This piece carries the left hip drive of a walking exoskeleton on its waist frame. Datum: the hip axis, x back, y up; z = 0 is the face the drive's lug lies on, z positive outward.

- Lug: 56 mm wide, leaning back 22°. M6 screws ±17 across it, at 76 and 102 along it; 8 mm dowels at ±17, 89, entering 10 mm. The drive's body has radius 60.
- Stop block, clamped by those screws: its face at z = −16, with a key 12 wide and 3.8 high from 64 to 112 along the lug. It enters 24 mm higher and slides down.
- Waist slide: 33.8 mm square, its long edges bevelled 2.5 mm, centred at (135, 161), end at z = −8, four M6 threads at ±8.9.
- Handhold: 10 mm rod ends, tapped M6, at (12, 186) and (12, 242), z = −4; span varies by 0.5.
- Leads: the drive's motor and sensor leads, 6 and 3 mm thick, pass through the plate near (62, 145) and (54, 142).

Hip torque peaks at 123 N m. One a year, used indoors.

The lug and stop block lie 16 mm apart, so a flat 16 mm plate fills the space. One piece a year suits milling from 6061-T6 plate, with no tooling.

The dowels take the hip torque. At 34 mm apart they see 123 / 0.034 = 3.6 kN each, or 45 MPa over 8 × 10 mm, which this alloy carries easily.

The slide's end sits in a socket 8 mm deep with 0.1 mm of play, so the socket takes the twist off the four screws. The socket's corners have a radius of 2.5 mm, which leaves the slide its 0.05 mm on each side. At 3.5 mm they would overlap its bevelled corners by 0.08 mm, and the slide wouldn't go in. A slot 12.05 wide and 4 deep takes the stop's key. It runs on along the lug and breaks into the window at about 128 mm, which gives the block its 24 mm of travel.

The window between lug, slide and handhold saves weight and lets the drive's two leads through. Socket, slot and outline are cut from the inner side. The handhold's seats, 11 mm wide and 4 deep, are on the other; with their 7 mm holes they accept the bent rod's span.

CAD program (CadQuery, mm):

```python
"""Left frame arm."""

import math
import cadquery as cq

CLEAR = {3: 3.4, 4: 4.5, 5: 5.5, 6: 6.6, 8: 9}
LEAD_IN = 0.5
TIGHT = 0.02
HOUSING_D = 120
LUG_ANGLE = 22
LUG_W = 56
LUG_END = 114
TENON_W = 12
TENON_H = 4
STOP_SLIDE = 24
GUIDE_PIN = 8  # dowels that locate the drive's lug
TUBE_AT = (135, 161)
SLIDE = 33.8
SLIDE_SOCKET = 8
FRAME_T = 16
LOOP_R = 28
LOOP_AT = (12, 214)
LOOP_SEAT, LOOP_HOLE = 11, 7  # in the frame arm, with room for the bent loop's span; the hole is ISO 273 coarse


def corners(size, inset=4.5):
    return [(i * (size[0] / 2 - inset), j * (size[1] / 2 - inset)) for i in (1, -1) for j in (1, -1)]


def turned(spots, angle):
    c, s = math.cos(math.radians(angle)), math.sin(math.radians(angle))
    return [(x * c - y * s, x * s + y * c) for x, y in spots]


LUG_SCREWS, LUG_PINS = ([(x, y) for x in (17, -17) for y in rows] for rows in ((76, 102), (89,)))
SLIDE_END_SCREWS = corners((SLIDE, SLIDE), 8)


def lug_spots(spots):
    return turned(spots, -LUG_ANGLE)


LOOP_ENDS = [(LOOP_AT[0], LOOP_AT[1] + k * LOOP_R) for k in (1, -1)]


def make_left_frame_arm():
    """From the hip drive up to the handhold and back to the waist slide; x back, y up, z outward.

    Here z = 0 is the inner face, on the stop block; the brief's z = 0, the lug's face, is at z = 16.
    """
    (x, y), start = TUBE_AT, HOUSING_D / 2 + 4
    outline = lug_spots([(-LUG_W / 2, start), (LUG_W / 2, start)]) + [
        (x + 26, y - 28), (x + 26, y + 26), (48, y + 34), (28, 256), (-3, 256)
    ]
    window = (
        cq.Workplane("XY")
        .polyline([(20, 130), (74, 108), (104, 132), (104, 172), (26, 176)]).close()
        .extrude(FRAME_T)
        .edges("|Z").fillet(10)
    )
    socket = (
        cq.Workplane("XY", origin=(x, y, 0))
        .rect(SLIDE + 0.1, SLIDE + 0.1)
        .extrude(SLIDE_SOCKET)
        .edges("|Z").fillet(2.5)  # a radius over 3.1 would foul the slide's bevelled corners
    )
    # for the hip stop
    low, high = start - TENON_W, LUG_END + STOP_SLIDE
    wide = TENON_W + 0.05
    channel = (
        cq.Workplane("XY")
        .pushPoints(lug_spots([(0, (low + high) / 2)]))
        .slot2D(high - low + wide, wide, 90 - LUG_ANGLE)
        .extrude(TENON_H)
    )
    arm = (
        cq.Workplane("XY")
        .polyline(outline).close()
        .extrude(FRAME_T)
        .edges("|Z").fillet(9)
        .cut(window)
        .cut(socket)
        .cut(channel)
    )
    pin_d = GUIDE_PIN - TIGHT
    return (
        arm.faces(">Z").workplane(origin=(0, 0, 0))
        .pushPoints([(x + i, y + j) for i, j in SLIDE_END_SCREWS] + lug_spots(LUG_SCREWS))
        .hole(CLEAR[6])
        .faces(">Z").workplane(origin=(0, 0, 0))
        .pushPoints(lug_spots(LUG_PINS))
        .cskHole(pin_d, pin_d + 2 * LEAD_IN, 90)
        .faces(">Z").workplane(origin=(0, 0, 0))
        .pushPoints(LOOP_ENDS)
        .cboreHole(LOOP_HOLE, LOOP_SEAT, 4)
    )


result = make_left_frame_arm()
```
